This front cover of a robotic mower meets sun, rain and a leaning hand (50 N). Measured from the floor under the drive axle (x rearward, z up), it rests on four bosses of the sealed cover at x -8, y ±98 and x 42, y ±80, all at z 208, and on a rim at x -116, y ±128, z 172; it carries two oval charging ports, 85 by 34.6 mm, at x -186, y ±101, z 143, screwed at x -142, y ±84 and ±118, z 144.5, a camera hood screwed at x -128 and -80, y ±26, z 222 and 217, and two wings, screwed at x -150, y ±101, z 182 and at x -62, y ±75 and ±132, z 215.5. A heat sink (x -59 to 50, 108 mm wide) and, at x -139, the camera's plug pass through it; the sealed cover's deck, at z 195, runs out under its rear edge; the battery lid, hinged at x 86, z 224, leans on it at 106 degrees. Yearly need: 60,000.

ASA keeps its colour and toughness in the sun, and a 3 mm moulding can carry ports, hood and wings on one part, so their gaps don't depend on several brackets.

The hood and wings are screwed from below, through wells and seats in the shell, so none of their heads show on top. The four main screws sit in dimples that reach down to the bosses. Two more bosses hang down to the rim in front.

The heat sink's opening leaves 0.8 mm all round, and a 34 by 25 mm hole lets the camera's plug through. Across the rear runs a raised buffer whose back is cut to the plane of the open lid over its top 1.1 mm, so the lid lands on a narrow face and not on an edge.

Slides form the port openings and the features on the flanks. These are a 52 mm ring and a field of 1.3 mm holes on each side; four low blisters stand on top.

The part in FreeCAD (millimetres):

```python
"""Front shell."""

import math

import FreeCAD as App
import Part
from FreeCAD import Vector

WALL = 3
DRAFT = 1
BOSS_D, PILOT_D, CLEAR_D, WELL_D = 8.4, 3.1, 4.4, 9  # for 3.9 thread-forming screws
COVE, ROOT, SHUT_OFF = WALL / 2, 0.8, 4  # radii in the corners of walls and at the roots of ribs; the lean of edges at which a mould shuts
RIM_Z = 172
SHELL_PLAN = [(-175, 37, 1), (-190, 39, 1), (-181.5, 133, 6), (-132, 163, 40), (45, 163, 20), (76, 131, 5)]
SHELL_Z, CREASE_Z = 215.5, 143
SHELL_PROFILE = [(100, SHELL_Z, 0), (-42, SHELL_Z, 20), (-127, 188, 60), (-181, 166.5, 10), (-210, 165.5, 0)]
SHELL_RIM = [(100, 152, 0), (-40, 152, 10), (-66, 95, 10), (-112, 95, 10), (-179, 120.5, 0), (-260, 120.5, 0)]
PLINTH_PLAN = [(-170, 52, 2), (-182, 62, 2), (-175, 126, 6), (-126, 153, 30), (0, 153, 5)]
PLINTH_PROFILE = [(100, SHELL_Z, 0), (-80, SHELL_Z, 0), (-200, 163.5, 0)]
SIDE_RING, SIDE_RING_D, SIDE_RING_Y = (-90, 125), 52, 174
RECESS_FACET = (157.5, 18)  # the middle recess leans back from this height, by this angle
VENT_AT, VENT_STEP, VENT_ROWS, VENT_D = (-171, 165), (2.8, 1.2, 2.4), (3, 5, 6, 6, 6, 5, 4, 3, 2), 1.3
BLISTERS, BLISTER_Y, BLISTER_Z = ((-40, -10), (2, 44)), (118, 140), 226.5
SHELL_SCREWS, SHELL_SCREW_Z, SHELL_FEET = [(-8, 98), (42, 80)], 208, [(-116, 128)]
BUFFER_PLAN, BUFFER_PROFILE = [(53, 90, 5), (73, 90, 5)], [(90, 234, 0), (60, 234, 8), (40, 229, 0)]  # the open lid leans on it
PORT_Y = 101
PORT_W = 85
PORT_H = 34.6
PORT_X = -186
PORT_EAR = (44, 17)
HOOD_SCREWS = [(-128, 26, 222), (-80, 26, 217)]
SINK_PLAN = [(-59, 40, 6), (-18, 54, 20), (50, 54, 8)]
WING_SCREWS = [(-150, 101, 182), (-62, 75, SHELL_Z), (-62, 132, SHELL_Z)]
LID_TOP = 234.5
HINGE = (86, 224)
LID_SWING = 106
SURROUND_Z = 198
UP = Vector(0, 0, 1)
DOWN = Vector(0, 0, -1)


def lean(height, draft=DRAFT):
    return abs(height) * math.tan(math.radians(draft))


def pairs(points):
    """Each point on the left and on the right side."""
    return [(p[0], side * p[1], *p[2:]) for p in points for side in (-1, 1)]


def whole(plan):
    return [(x, -y, r) for x, y, r in plan] + plan[::-1]


def oblong(length, width, r=0, at=(0, 0)):
    return [(at[0] + i * length / 2, at[1] + j * width / 2, r) for i, j in ((-1, -1), (1, -1), (1, 1), (-1, 1))]


def outline(corners, inset=0, z=0):
    """The closed wire through anticlockwise corners at height z, moved inward by inset."""
    spots, turns = [Vector(u, v, z) for u, v, _ in corners], []
    for k, (spot, (_, _, r)) in enumerate(zip(spots, corners)):
        come, go = (spot - spots[k - 1]).normalize(), (spots[(k + 1) % len(spots)] - spot).normalize()
        turn = math.atan2(come.cross(go).z, come.dot(go))
        inward = Vector(0, 0, 1).cross(come + go).normalize()
        corner = spot + inward * (inset / math.cos(turn / 2))
        r = r and max(r - math.copysign(1, turn) * inset, 0.4)
        run, bulge = r * math.tan(abs(turn) / 2), math.copysign(r, turn) * (1 / math.cos(turn / 2) - 1)
        turns.append((corner - come * run, corner + inward * bulge, corner + go * run))
    edges = []
    for k, (start, middle, end) in enumerate(turns):
        if (start - turns[k - 1][2]).Length > 1e-4:
            edges.append(Part.LineSegment(turns[k - 1][2], start).toShape())
        if (end - start).Length > 1e-4:
            edges.append(Part.Arc(start, middle, end).toShape())
    return Part.Wire(edges)


def tapered(corners, *levels):
    """A solid through the outline at each (height, inset)."""
    return Part.makeLoft([outline(corners, inset, z) for z, inset in levels], True, True)


def drafted(corners, z0, z1, inset=0, draft=DRAFT):
    """A prism that has the outline at z0 and narrows toward z1."""
    return tapered(corners, (z0, inset), (z1, inset + lean(z1 - z0, draft)))


def prism(corners, z0, z1, inset=0, on=App.Placement()):
    return Part.Face(outline(corners, inset, z0)).extrude(Vector(0, 0, z1 - z0)).transformed(on.toMatrix())


def across(profile, inset=0, y0=-400, y1=400):
    return prism(profile, -y1, -y0, inset, App.Placement(Vector(0, 0, 0), App.Rotation(Vector(1, 0, 0), 90)))


def under(profile, inset=0):
    """All below a profile that runs from rear to front."""
    x1, x0 = profile[0][0], profile[-1][0]
    return across([(x0, -200, 0), (x1, -200, 0), *profile], inset)


def rim_cut(rim):
    """All below a cover's lower edge, which runs on level to front and rear."""
    return under([(700, rim[0][1], 0), *rim[1:-1], (-500, rim[-1][1], 0)])


def beneath(point, normal, inset=0):
    """All behind the plane through point, moved inward by inset."""
    on = App.Placement(point, App.Rotation(Vector(0, 0, 1), normal))
    return Part.makeBox(1600, 1600, 600, Vector(-800, -800, -600 - inset)).transformed(on.toMatrix())


def peg(at, way, length, d, draft=0):
    """A round from at along way, of diameter d at its start and growing with the draft."""
    if draft:
        return Part.makeCone(d / 2, d / 2 + math.copysign(lean(length, draft), draft), length, Vector(at), way)
    return Part.makeCylinder(d / 2, length, Vector(at), way)


def well(seat, way, length, wall, d=WELL_D):
    """A screw well whose floor's far face lies at seat and whose mouth opens along way; wall 0 gives the hollow, WALL the outside."""
    return peg(Vector(seat) + way * (WALL - wall), way, length, d + 1.7 * wall, DRAFT)


def socket(seat, way, length, wall, d=BOSS_D + 1.4):
    """A cup that takes a boss ending at seat and opens along way; wall 0 gives the hollow, WALL the outside."""
    return peg(Vector(seat) - way * wall, way, length, d + 1.7 * wall, DRAFT)


def boss(end, way, length, d=BOSS_D):
    return peg(end, way, length, d, 0.6)


def pilot(end, way, depth, d=PILOT_D):
    return peg(end, way, depth, d + lean(depth, 0.5), -0.5)


def one(shape):
    """The single solid of a boolean's result."""
    return max(shape.Solids, key=lambda s: s.Volume)


def both_sides(shape):
    return [shape, shape.mirror(Vector(0, 0, 0), Vector(0, 1, 0))]


def sharp_edges(shape, inside, where):
    """The inside or the outside corners of over 40 degrees; where picks among them by their middles."""
    found = []
    for edge in shape.Edges:
        middle = edge.valueAt(edge.getParameterByLength(edge.Length / 2))
        if not where(middle):
            continue
        faces = shape.ancestorsOfType(edge, Part.Face)
        if len(faces) != 2:
            continue
        a, b = [face.normalAt(*face.Surface.parameter(middle)) for face in faces]
        # a step out of one face and back behind the other stays in the solid only at an inside corner
        if a.getAngle(b) > math.radians(40) and shape.isInside(middle + (a - b) * 0.01, 1e-6, True) == inside:
            found.append(edge)
    return found


def rounded(shape, r, where, inside=False):
    """The solid with its outside or its inside corners filleted."""
    shape = one(shape)
    return one(shape.makeFillet(r, sharp_edges(shape, inside, where)))


def level(*heights):
    """Picks the edges that lie at one of these heights."""
    return lambda middle: any(abs(middle.z - z) < 0.01 for z in heights)


def coved(form, wall, where):
    """A form of the room inside a wall, with its corners filleted by half a wall."""
    return rounded(form, COVE, where) if wall >= WALL else one(form)


def eased(corners, wall):
    """The outline for the room inside a wall, whose rounded corners are opened enough for a fillet to run round them."""
    return [(u, v, r and max(r, 2.5 * wall)) for u, v, r in corners]


def shell_form(wall):
    """The front shell's outside (wall 0) or the room in it."""
    plan, step = [whole(corners[:1] + eased(corners[1:], wall)) for corners in (SHELL_PLAN, PLINTH_PLAN)]
    body = tapered(plan, (80, wall - 0.8), (CREASE_Z, wall), (230, wall + 3.5)).common(under(SHELL_PROFILE, wall))
    body = coved(body, wall, lambda p: p.z > 160)
    plinth = coved(drafted(step, 150, 230, wall).common(under(PLINTH_PROFILE, wall)), wall, lambda p: p.z > 160)
    body = one(body.fuse(plinth).removeSplitter())
    ramps = []
    for x0, x1 in BLISTERS:
        foot = oblong(x1 - x0, BLISTER_Y[1] - BLISTER_Y[0], 5, ((x0 + x1) / 2, sum(BLISTER_Y) / 2))
        slope = under([(x1 + 20, BLISTER_Z, 0), (x0 + 17, BLISTER_Z, 8), (x0 - 10, BLISTER_Z - 9, 0)], wall)
        ramp = drafted(eased(foot, wall), 205, 235, wall, 3).common(slope)
        ramps += both_sides(coved(ramp, wall, lambda p: p.z > SHELL_SCREW_Z))
    swing, reach = math.radians(LID_SWING), LID_TOP - HINGE[1]
    open_lid = beneath(Vector(HINGE[0] - reach * math.sin(swing), 0, HINGE[1] + reach * math.cos(swing)),
                       Vector(math.sin(swing), 0, -math.cos(swing)), wall)
    buffer = drafted(whole(eased(BUFFER_PLAN, wall)), 205, 240, wall).common(under(BUFFER_PROFILE, wall))
    buffer = coved(one(buffer).common(open_lid), wall, lambda p: p.z > SHELL_Z)
    towers = [well((x, y, z), DOWN, z - 170, WALL - wall) for x, y, z in pairs(HOOD_SCREWS)]
    dimples = [well((x, y, SHELL_SCREW_Z), UP, 20, wall) for x, y in pairs(SHELL_SCREWS)]
    # the cups' seams face the low end of the slope, where their walls run out
    cups = [socket(at, UP, 20, wall).rotated(Vector(at), UP, 180) for at in pairs(WING_SCREWS[:1])]
    (x, half, _), (z, angle) = SHELL_PLAN[0], RECESS_FACET
    tilt = math.radians(angle)
    facet = drafted(oblong(40, 2 * half + 1, 0, (x - 10, 0)), 178, 140, -wall)
    facet = facet.cut(beneath(Vector(x + 0.6, 0, z), Vector(-math.cos(tilt), 0, math.sin(tilt)), wall))
    form = one(body.fuse([buffer, *ramps, *towers]))
    return one(form.cut([*dimples, *cups, one(facet)]).removeSplitter())


def shell_opening():
    """What lies under the shell's edge, with the gap at its rear for the sealed cover."""
    return one(rim_cut(SHELL_RIM).fuse(drafted(oblong(70, 258, 0, (98, 0)), 140, SURROUND_Z + 0.5, draft=SHUT_OFF)))


def port_plane(side):
    """x across the port and outward, z from its mouth to the rear."""
    return App.Placement(Vector(PORT_X, side * PORT_Y, CREASE_Z),
                         App.Rotation(Vector(0, side, 0), Vector(0, 0, side), Vector(1, 0, 0)))


def port_oval(inset=0):
    return oblong(PORT_W - 2 * inset, PORT_H - 2 * inset, PORT_H / 2 - inset - 0.5)


def vent_holes():
    return [peg((VENT_AT[0] + k * VENT_STEP[0], 128, VENT_AT[1] + k * VENT_STEP[1] - row * VENT_STEP[2]), Vector(0, 1, 0), 35, VENT_D)
            for k, rows in enumerate(VENT_ROWS) for row in range(rows)]


def port_bosses():
    return pairs([(PORT_X + PORT_EAR[0], PORT_Y + k * PORT_EAR[1], CREASE_Z + WALL / 2) for k in (-1, 1)])


x, z = SIDE_RING
ring = peg((x, SIDE_RING_Y, z), Vector(0, -1, 0), 20, SIDE_RING_D, 2).cut(
    peg((x, SIDE_RING_Y, z), Vector(0, -1, 0), 20, SIDE_RING_D - 5.5, -2))
hung = port_bosses() + [(x, y, RIM_Z) for x, y in pairs(SHELL_FEET)]

shell = one(shell_form(0).fuse(both_sides(one(ring))))
shell = rounded(shell, ROOT, lambda p: level(SHELL_Z)(p) and abs(p.y) > BLISTER_Y[0] and p.x > BLISTERS[0][0], inside=True)  # feet of the blisters
shell = shell.cut(shell_form(WALL))
shell = shell.cut(shell_opening())

mid_wall = shell_form(WALL / 2)
shell = shell.fuse([one(boss(at, UP, 70).common(mid_wall)) for at in hung])
shell = shell.cut([pilot(at, UP, 25) for at in hung] + [peg(Vector(at) + Vector(0, 0, 27.5), UP, 25, 3.6, 1) for at in port_bosses()])
shell = shell.cut([prism(port_oval(), -12, 30, -0.2, port_plane(side)) for side in (-1, 1)])

room = shell_form(WALL + 0.5)
shell = shell.cut([hole for vent in vent_holes() for hole in both_sides(one(vent.cut(room)))])
shell = shell.cut(prism(whole(SINK_PLAN), 205, 220, -0.8))
seats = pairs(HOOD_SCREWS + WING_SCREWS) + [(x, y, SHELL_SCREW_Z + WALL) for x, y in pairs(SHELL_SCREWS)]
shell = shell.cut([peg(at, DOWN, WALL, CLEAR_D) for at in seats])
shell = shell.cut(drafted(oblong(34, 25, 11, (-139, 0)), 205, 170))  # way for the camera's plug

result = one(shell.removeSplitter())
Part.show(result)
```
